A motor tunes a vacuum capacitor through this screw, which hangs on a thrust bearing and raises a bronze nut. Heights are taken from the bearing's upper face. Above it, an insulating clamp coupling with a 1/2 inch bore needs 8 mm of grip and gives 0.3 Nm. Below it, the bearing has an 8 mm bore and is 5 mm high, over a 9 mm hole that ends 8 mm down. The nut's 1/4-32 UNEF thread is 16 mm long; its top end travels between 9.5 and 21.5 mm below the datum. Nothing may reach deeper than 43 mm. The nut always pulls downwards, with up to 225 N, or about 470 N when the motor stalls at the top of the travel. The screw must lift out upwards for greasing. 1,000 a year are wanted.

Since the pull never reverses, the screw needs no retainer: its head simply rests on the bearing, and everything below the head is slim enough to lift out through it.

I turn it from 303 stainless steel, which cuts cleanly and doesn't rust under the grease. The head is 12.7 mm h8 and 9.5 mm high, which leaves 8.8 mm of grip between its chamfers.

The 8 mm journal is 4.5 mm long, just short of the bearing's height. A relief of 5 mm diameter follows, so that the thread can be cut cleanly up to its end. This is the weakest section: 470 N gives 24 MPa of tension and 0.3 Nm gives 12 MPa of shear, both small for this steel.

The thread runs from 7.5 to 39 mm below the head. That keeps the nut's full 16 mm engaged at both ends of its travel and stops 4 mm short of the depth limit.

The model, in OpenSCAD:

```openscad
// Drive screw. The head bears on z = 0.

$fn = 96;

EDGE = 0.3;  // edge break
BEARING_BORE = 8;

// live at the capacitor's voltage: takes an insulating 1/2 inch clamp coupling
HEAD_D = 12.7;
HEAD_H = 9.5;
HEAD_EDGE = 0.4;

SCREW_D = 6.35;
SCREW_L = 39;
JOURNAL_L = 4.5;
RELIEF_D = 5;
RELIEF_L = 3;
THREAD_EDGE = 0.7;

thread_top = -JOURNAL_L - RELIEF_L;

// The outline of a round piece, from corners given as [diameter, z].
module half_section(corners) {
    polygon([for (c = corners) [c[0] / 2, c[1]]]);
}

module screw() {
    rotate_extrude()
        half_section([
            [0, -SCREW_L],
            [SCREW_D - 2 * THREAD_EDGE, -SCREW_L],
            [SCREW_D, -SCREW_L + THREAD_EDGE],
            [SCREW_D, thread_top],
            [RELIEF_D, thread_top],
            [RELIEF_D, -JOURNAL_L],
            [BEARING_BORE - 2 * EDGE, -JOURNAL_L],
            [BEARING_BORE, -JOURNAL_L + EDGE],
            [BEARING_BORE, 0],
            [HEAD_D - 2 * EDGE, 0],
            [HEAD_D, EDGE],
            [HEAD_D, HEAD_H - HEAD_EDGE],
            [HEAD_D - 2 * HEAD_EDGE, HEAD_H],
            [0, HEAD_H]
        ]);
}

screw();
```
